An RF matching unit is lowered blind onto a plasma source, and this insulator round each copper output rod must guide an 8 mm pin that starts 3 mm off centre, keep fingers from the rod and stand a 200 N sideways knock at its end. Heights count from the base plate's outer face: the pin's tip stops at 39 mm and the recess round it is 75 mm deep; the rod, at up to 1.1 kV peak and 38.7 A of 13.56 MHz, has a 22 mm foot from -30 to -15 mm and a 12 mm shank that ends at 55 mm, with a 4 mm cross pin at -23.5 mm. Plate and collar have 28.5 mm bores, and the collar, 35 mm high, has a recess 32.5 mm across and 4.3 mm deep against the plate; plan for 600 a year and clean air at 15 to 40 °C.

Blind entry shapes the mouth. A cone narrows from 16 to 8.6 mm, so the full face of an 8 mm pin is caught up to 4 mm aside. The 8.6 mm throat is too narrow for a finger, and the rod starts 12 mm down.

The sleeve ends at 67 mm, 8 mm short of the recess floor. The knock acts 32 mm beyond the collar: 6,400 N mm on a 28.3/22.5 mm tube (1,336 mm³) is 4.8 MPa. PEEK carries that easily and bears the warmth of the rod.

Inside, a 12.5 mm bore centres the rod's end. Below 43 mm it opens to 22.5 mm, which fits the foot and leaves 5.25 mm of air round the shank. The air takes much of the field inside plate and collar, so less heat arises in the plastic.

A 32 mm shoulder, 4 mm high, is trapped under the collar with 0.3 mm of play. The part is turned from bar, each bore reached from an end, and cross-drilled 4.3 mm for the pin.

The model, in FreeCAD:

```python
"""Sleeve."""

import FreeCAD as App
import Part
from FreeCAD import Vector

HEIGHT = 185
PLATE = 5
CEILING = HEIGHT - PLATE
SLEEVE_D = 28.3
SLEEVE_HEIGHT = 67
SLEEVE_CHAMFER = 1
SLEEVE_MOUTH, SLEEVE_THROAT = 16, 8.6  # the cone finds a pin 4 mm aside, the throat keeps a finger out
SLEEVE_BORE, SLEEVE_AIR, SLEEVE_AIR_TOP = 12.5, 22.5, 43  # air takes the field inside plate and collar
SHOULDER_D = 32
SHOULDER = 4
ROD_RECESS = 12
ROD_PIN_HOLE = 4.3
BLOCK = (28, 12, 25)
STRAP_Z = CEILING - BLOCK[2]
ROD_TOP, ROD_FOOT = SLEEVE_HEIGHT - ROD_RECESS, STRAP_Z - HEIGHT
SLEEVE_FOOT, SLEEVE_BORE_TOP, ROD_PIN_Z = ROD_FOOT + 0.5, ROD_TOP + 0.5, ROD_FOOT + 6.5
X = Vector(1, 0, 0)


def disc(diameter, bottom, top):
    return Part.makeCylinder(diameter / 2, top - bottom, Vector(0, 0, bottom))


sleeve = disc(SLEEVE_D, SLEEVE_FOOT, SLEEVE_HEIGHT)
rims = [e for e in sleeve.Edges if isinstance(e.Curve, Part.Circle)]
sleeve = sleeve.makeChamfer(SLEEVE_CHAMFER, rims)
sleeve = sleeve.fuse(disc(SHOULDER_D, 0, SHOULDER)).removeSplitter()

# 90 degree countersink: as deep as the radius shrinks
sink = (SLEEVE_MOUTH - SLEEVE_THROAT) / 2
sleeve = sleeve.cut(disc(SLEEVE_THROAT, ROD_TOP, SLEEVE_HEIGHT))
sleeve = sleeve.cut(
    Part.makeCone(SLEEVE_THROAT / 2, SLEEVE_MOUTH / 2, sink, Vector(0, 0, SLEEVE_HEIGHT - sink))
)
sleeve = sleeve.cut(disc(SLEEVE_BORE, SLEEVE_AIR_TOP, SLEEVE_BORE_TOP))
sleeve = sleeve.cut(disc(SLEEVE_AIR, SLEEVE_FOOT, SLEEVE_AIR_TOP))
sleeve = sleeve.cut(
    Part.makeCylinder(ROD_PIN_HOLE / 2, 2 * SLEEVE_D, Vector(-SLEEVE_D, 0, ROD_PIN_Z), X)
)

result = sleeve.removeSplitter()
Part.show(result)
```
